Under one rear corner of a warehouse robot, something must take the blows from kerbs and pallet feet when it backs. Datum: the caster's swivel axis at the underside of the floor pan, 35 mm above the ground; x outboard, y toward the robot's end.

- Body outline, not to be exceeded: side at x = 100; end an arc of radius 1750 that peaks at y = 117.5, x = −180, and runs into a 6° flat near the corner; corner radius 15.
- The caster sweeps a radius of 80 mm.
- Pan, 3 mm thick, with M5 nuts on top at (−34, 93), (72, 75) and (82, −42).
- When backing, the caster touches the ground at y = −28. The part must clear the foot of a 1:12 ramp.
- Blow: 280 kg at 0.3 m/s.
- Indoors, wet cleaning. 200 a year.

The blow is ½ × 280 × 0.3² = 12.6 J, so I want a solid block under the corner, not a folded strip. Aluminium 6061 plate, milled in one set-up, needs no tool of its own.

The ramp limits its depth. The bumper reaches about 142 mm past the caster's contact, where a 1:12 slope has risen 12 mm. At 18 mm deep it is 17 mm above the ground and clears the ramp by 5.

In plan it is an L that follows the body's outline. Its inside is cut to a radius of 84 mm, 4 more than the caster's sweep, which still leaves 16 mm of metal at the side. Both ends slope at 45 degrees, so an obstacle met end-on slides under, and the lower outer edge has a 2 mm chamfer.

Three M5 screws come from below. Their heads sit in 6 mm counterbores, 1 mm deeper than the heads, so the ground does not scrape them.

The part in CadQuery (millimetres):

```python
"""Bumper right."""

import math
import cadquery as cq

LENGTH = 775
WIDTH = 560
BOW_R, BOW_ANGLE, CORNER_R = 1750, 6, 15  # each end is an arc between two tangent flats
BUMPER_H, BUMPER_SLANT, BUMPER_EDGE = 18, 16, 2
BUMPER_X, BUMPER_Y = 112, 205  # where its two legs end
BUMPER_IN_X, BUMPER_IN_Y, BUMPER_SINK_D, BUMPER_SINK = 243, 345, 10, 6
BUMPER_BOLTS = [(146, 363), (252, 345), (262, 228)]
CASTER_X = 180
CASTER_Y = 270
CASTER_ROOM = 83
CLEAR = {3: 3.4, 4: 4.5, 5: 5.5, 6: 6.6, 8: 9}
DOWN = (0, 0, -1)


def bow(x):
    """y of the end face at x, on one of its flats."""
    angle = math.radians(BOW_ANGLE)
    return LENGTH / 2 - BOW_R + BOW_R * math.cos(angle) - (abs(x) - BOW_R * math.sin(angle)) * math.tan(angle)


def plan():
    """The body's outline seen from above."""
    side, tangent = WIDTH / 2, BOW_R * math.sin(math.radians(BOW_ANGLE))
    return (
        cq.Workplane("XY", origin=(-CASTER_X, -CASTER_Y))
        .moveTo(-side, -bow(side))
        .lineTo(-tangent, -bow(tangent))
        .threePointArc((0, -LENGTH / 2), (tangent, -bow(tangent)))
        .lineTo(side, -bow(side))
        .lineTo(side, bow(side))
        .lineTo(tangent, bow(tangent))
        .threePointArc((0, LENGTH / 2), (-tangent, bow(tangent)))
        .lineTo(-side, bow(side))
        .close()
    )


end_x, end_y, land = BUMPER_X - CASTER_X, BUMPER_Y - CASTER_Y, BUMPER_H - BUMPER_SLANT

# the lower outer edge is chamfered
skin = (
    plan()
    .extrude(-BUMPER_H)
    .edges("|Z").edges("<X or >X").fillet(CORNER_R)
    .faces("<Z").edges().chamfer(BUMPER_EDGE)
)

corner = (
    cq.Workplane("XY", origin=(-CASTER_X, -CASTER_Y))
    .polyline([(BUMPER_X, BUMPER_IN_Y), (CASTER_X, BUMPER_IN_Y), (BUMPER_IN_X, CASTER_Y), (BUMPER_IN_X, BUMPER_Y),
               (WIDTH, BUMPER_Y), (WIDTH, LENGTH), (BUMPER_X, LENGTH)])
    .close()
    .extrude(-BUMPER_H)
)
caster = cq.Workplane("XY").circle(CASTER_ROOM + 1).extrude(-BUMPER_H)
bumper = skin.intersect(corner).cut(caster)

for side, end in (("XZ", end_x), ("YZ", end_y)):  # both ends slant at 45 degrees
    slant = (
        cq.Workplane(side)
        .polyline([(end, -land), (end, -BUMPER_H), (end + BUMPER_SLANT, -BUMPER_H)])
        .close()
        .extrude(WIDTH, both=True)
    )
    bumper = bumper.cut(slant)

# seen from below, y runs the other way
underside = cq.Workplane(cq.Plane(origin=(0, 0, -BUMPER_H), xDir=(1, 0, 0), normal=DOWN))
bumper = (
    bumper.copyWorkplane(underside)
    .pushPoints([(x - CASTER_X, CASTER_Y - y) for x, y in BUMPER_BOLTS])
    .cboreHole(CLEAR[5], BUMPER_SINK_D, BUMPER_SINK)
)

result = bumper
```
